The base joins a prosthetic foot's blade, two side cheeks and a spring tube. Distances are from the ankle axis, along and square to a slope.

- Blade: flat underneath at 47 below. Two M6 bolts pass up, 1.5 behind, 15.5 each side, into the cheeks.
- Cheeks: 42 apart. Their rails, 35 long, rest at 39.8 below and reach in to 14.2 from the middle, or 10 at the bolts. M3 screws enter each side at ±11.7, 42.5 below.
- Spring tube: M14 × 1 nose from 20 to 26 ahead, 36 below; its 20 mm shoulder presses back with 2,400 N.
- Rod: 8 mm, with an eye 13.2 high and 5.5 thick, fitted from behind.
- The shank's ear, 18 wide, swings to 42.2 below. Toe up it ends 13.3 behind the axis, on two rubber pads squeezed to 3 mm, with 85 N m; toe down, 18.5 ahead, on a 2 mm rubber arch.

Splashed, two million steps, 100 a year.

Everything meets in this one piece, so I mill it from 7075 and anodise it: 54 × 42 mm in outline, with an 8 mm plate. At 100 a year no die is worth making.

A channel 19.2 wide, with its floor at 43 below, clears the swinging ear by 0.8 below and 0.6 at each side, and leaves 4 mm of plate. Behind it stand two blocks for the pads. Each takes about 85 / 0.036 / 2 = 1.2 kN, so they rise from R2 corners. The 8.6 mm gap between them lets the rod in from behind.

In front, a lug 22.8 wide takes the tube's thread. The spring pushes the tube's shoulder against it, so the thread isn't what carries the 2,400 N. The saddle's sides run up into the lug over R4 and brace it.

Rebates at both sides receive the cheeks' rails. The channel slopes to the front, so a 3 mm drain leads forwards from its low end.

The part in CadQuery (millimetres):

```python
"""Foot base."""

import cadquery as cq

PITCH = {1.6: 0.35, 2: 0.4, 2.5: 0.45, 3: 0.5, 4: 0.7, 5: 0.8, 6: 1, 8: 1.25}
CLEAR = {1.6: 1.8, 2: 2.4, 2.5: 2.9, 3: 3.4, 4: 4.5, 5: 5.5, 6: 6.6}
BLEND = 2.6  # inside corners of milled pieces
SEAT_W = -47  # top of the upper blade, under the ankle axis
BLADE_BOLT_U = -1.5
BLADE_BOLT_Y = 15.5
BASE_BACK, BASE_FRONT, BASE_HALF, BASE_TOP, BASE_CORNER, BASE_BACK_CORNER = -24, 30, 21, -39, 7, 6
CHANNEL_HALF, CHANNEL_FLOOR = 9.6, -43
STOP_U, STOP_TOP, STOP_GAP = -16.3, -31, 8.6  # the two blocks behind the toe-up pads
STOP_ROOT_R, STOP_RUN_OUT_Y = 2, 10.6  # each step bends the blocks, so they stand in round corners
DRAIN_D, DRAIN_Y, DRAIN_LEN = 3, 10.5, 16  # from the channel's low end, so that no water stands at the rod's bush
LUG_BACK, LUG_R, LUG_HALF, SADDLE_D = 20, 9.5, 11.4, 20.3
SADDLE_CORNER = 1
SADDLE_RUN_OUT = 4
CHEEK_HALF = 17.5
CHEEK_SCREW_U = 11.7
CHEEK_SCREW_W = -42.5
CHEEK_TAP = 6.5
RAIL_SEAT = -39.8
RAIL_PLAY = 0.04
ROD_W = -36
TUBE_BACK = 26
NOSE_D = 14


def block(xs, ys, zs):
    return cq.Workplane("XY", origin=(xs[0], ys[0], zs[0])).box(
        xs[1] - xs[0], ys[1] - ys[0], zs[1] - zs[0], centered=False
    )


def tapped(d, depth, spots):
    """Blind threads from the +y side, drilled two pitches deeper."""
    return (
        cq.Workplane("XZ", origin=(0, BASE_HALF, 0))
        .pushPoints(spots)
        .circle(d / 2)
        .extrude(depth)
        .pushPoints(spots)
        .circle((d - PITCH[d]) / 2)
        .extrude(depth + 2 * PITCH[d])
    )


saddle = (
    cq.Workplane("YZ", origin=(TUBE_BACK, 0, ROD_W))
    .circle(SADDLE_D / 2)
    .extrude(BASE_FRONT - LUG_BACK)
    .faces("<X")
    .edges()
    .fillet(SADDLE_CORNER)
)

# the channel runs out sideways, so that the pads lie flat on their blocks
run_out = (
    cq.Workplane("XY", origin=(STOP_U + BLEND, 0, CHANNEL_FLOOR))
    .slot2D(2 * STOP_RUN_OUT_Y + 2 * BLEND, 2 * BLEND, 90)
    .extrude(BASE_TOP - CHANNEL_FLOOR)
    .faces("<Z")
    .edges()
    .fillet(STOP_ROOT_R)
)

base = (
    block((BASE_BACK, BASE_FRONT), (-BASE_HALF, BASE_HALF), (SEAT_W, BASE_TOP))
    .edges("|Z and >X")
    .fillet(BASE_CORNER)
    .edges("|Z and <X")
    .fillet(BASE_BACK_CORNER)
)

# a rebate for each cheek's rail, and the cutter's way out of it
rail_half = CHEEK_HALF + RAIL_PLAY / 2
way_out_half = CHANNEL_HALF + STOP_ROOT_R + 2 * BLEND
base = base.cut(block((-rail_half, rail_half), (-BASE_HALF, BASE_HALF), (RAIL_SEAT, BASE_TOP)))
base = base.cut(block((BASE_BACK, 0), (-way_out_half, way_out_half), (RAIL_SEAT, BASE_TOP)))

# the stop blocks
stops = (
    cq.Workplane("YZ", origin=(BASE_BACK, 0, 0))
    .moveTo(-CHANNEL_HALF - STOP_ROOT_R, RAIL_SEAT)
    .radiusArc((-CHANNEL_HALF, RAIL_SEAT + STOP_ROOT_R), -STOP_ROOT_R)
    .lineTo(-CHANNEL_HALF, STOP_TOP)
    .lineTo(CHANNEL_HALF, STOP_TOP)
    .lineTo(CHANNEL_HALF, RAIL_SEAT + STOP_ROOT_R)
    .radiusArc((CHANNEL_HALF + STOP_ROOT_R, RAIL_SEAT), -STOP_ROOT_R)
    .close()
    .extrude(STOP_U - BASE_BACK)
)
base = base.union(stops)

# the top sweeps up into lug and tube
lug = (
    cq.Workplane("YZ", origin=(LUG_BACK, 0, 0))
    .moveTo(-LUG_HALF - BLEND, BASE_TOP)
    .radiusArc((-LUG_HALF, BASE_TOP + BLEND), -BLEND)
    .lineTo(-LUG_HALF, ROD_W)
    .radiusArc((-LUG_HALF + LUG_R, ROD_W + LUG_R), LUG_R)
    .lineTo(LUG_HALF - LUG_R, ROD_W + LUG_R)
    .radiusArc((LUG_HALF, ROD_W), LUG_R)
    .lineTo(LUG_HALF, BASE_TOP + BLEND)
    .radiusArc((LUG_HALF + BLEND, BASE_TOP), -BLEND)
    .close()
    .extrude(BASE_FRONT - LUG_BACK)
)
base = base.union(lug)

# the saddle's sides run out in the lug's face, and brace it
saddle_sides = (
    block((TUBE_BACK, TUBE_BACK + SADDLE_D), (-BASE_HALF, BASE_HALF), (ROD_W, ROD_W + SADDLE_D))
    .edges("|Y")
    .fillet(SADDLE_RUN_OUT)
)
base = base.cut(saddle_sides).cut(saddle)

channel = (
    block((STOP_U + STOP_ROOT_R, LUG_BACK), (-CHANNEL_HALF, CHANNEL_HALF), (CHANNEL_FLOOR, BASE_TOP))
    .edges("|Z")
    .fillet(BLEND)
)
base = base.cut(channel).cut(run_out)

# the rod comes in from behind
gap = (
    block((BASE_BACK, STOP_U + BLEND), (-STOP_GAP / 2, STOP_GAP / 2), (CHANNEL_FLOOR, STOP_TOP))
    .edges("|X and <Z")
    .fillet(STOP_ROOT_R)
)
base = base.cut(gap)

nose = cq.Workplane("YZ", origin=(LUG_BACK, 0, ROD_W)).circle(NOSE_D / 2).extrude(TUBE_BACK - LUG_BACK)
drain = (
    cq.Workplane("YZ", origin=(BASE_FRONT, DRAIN_Y, CHANNEL_FLOOR))
    .circle(DRAIN_D / 2)
    .extrude(-DRAIN_LEN)
)
base = base.cut(nose).cut(drain)

cheek_threads = tapped(3, CHEEK_TAP, [(k * CHEEK_SCREW_U, CHEEK_SCREW_W) for k in (-1, 1)])
base = base.cut(cheek_threads).cut(cheek_threads.mirror("XZ"))

blade_bolts = (
    cq.Workplane("XY", origin=(0, 0, SEAT_W))
    .pushPoints([(BLADE_BOLT_U, side * BLADE_BOLT_Y) for side in (-1, 1)])
    .circle(CLEAR[6] / 2)
    .extrude(RAIL_SEAT - SEAT_W)
)
base = base.cut(blade_bolts)

result = base
```
